- Plain bearing for the main rotor of a vacuum pump, one at each end of the drum.
- Sits in an iron plate: seat 26 H7, with 13.5 mm of depth available from the plate's face to the next part.
- Carries a ground, nitrided journal, 21.96 mm in diameter. Running play once fitted: about 0.04 mm, since it also sets the rotor's sealing gap.
- Load 220 N, always towards one side; 1,500 rpm.
- Oil at 70 °C reaches one end and must pass along to the other.
- Two a pump, 6,000 a year.

At 13 mm long, the bush carries 220 N ÷ (13 × 22) = 0.8 MPa at 1.7 m/s. Solid CuSn12 suits that with oil, and is turned from cast tube.

The bush is pressed in. That closes the bore, so the free sizes allow for it. The outside is 26.04 mm for a firm hold in the seat. The bore is 22.03 mm and closes by about 0.03 mm, to leave 0.04 mm of play on the journal. Both diameters are held within 0.007 mm either way and turned in one chucking, which keeps the wall even.

A broached groove, 3 mm wide and about 0.8 mm deep, runs the full length and carries oil through. It is fitted just ahead of the loaded side. A slim taper over the first millimetre starts the bush straight in its seat.

The model, in build123d:

```python
"""Long bush."""

from build123d import *

PRESS = 0.04
BUSH_CLOSURE = 0.03
BUSH_D = 26
JOURNAL_D = 22
LONG_BUSH = 13
OIL_GROOVE_W = 3
OIL_GROOVE_TO = 11.8


def outline(points, radius=0):
    with BuildSketch() as sketch:
        with BuildLine():
            Polyline(*points, close=True)
        make_face()
        if radius:
            fillet(sketch.vertices(), radius)
    face = sketch.face()
    return face if face.normal_at().Z > 0 else -face


def turned(points):
    """A solid about z from (radius, z) points."""
    with BuildPart() as body:
        with BuildSketch(Plane.XZ):
            add(outline(points))
        revolve(axis=Axis.Z)
    return body.part


def block(x0, x1, y0, y1, z0, z1, mode=Mode.ADD):
    with Locations((x0, y0, z0)):
        Box(x1 - x0, y1 - y0, z1 - z0, align=Align.MIN, mode=mode)


def bush_profile(length):
    """Free sizes, before it is pressed in."""
    out, inside = (BUSH_D + PRESS) / 2, (JOURNAL_D + BUSH_CLOSURE) / 2
    return [(inside, 0), (out - 0.3, 0), (out, 1), (out, length), (inside, length)]


length = LONG_BUSH

with BuildPart() as piece:
    add(turned(bush_profile(length)))
    block(0, OIL_GROOVE_TO, -OIL_GROOVE_W / 2, OIL_GROOVE_W / 2, 0, length, Mode.SUBTRACT)

result = piece.part
```
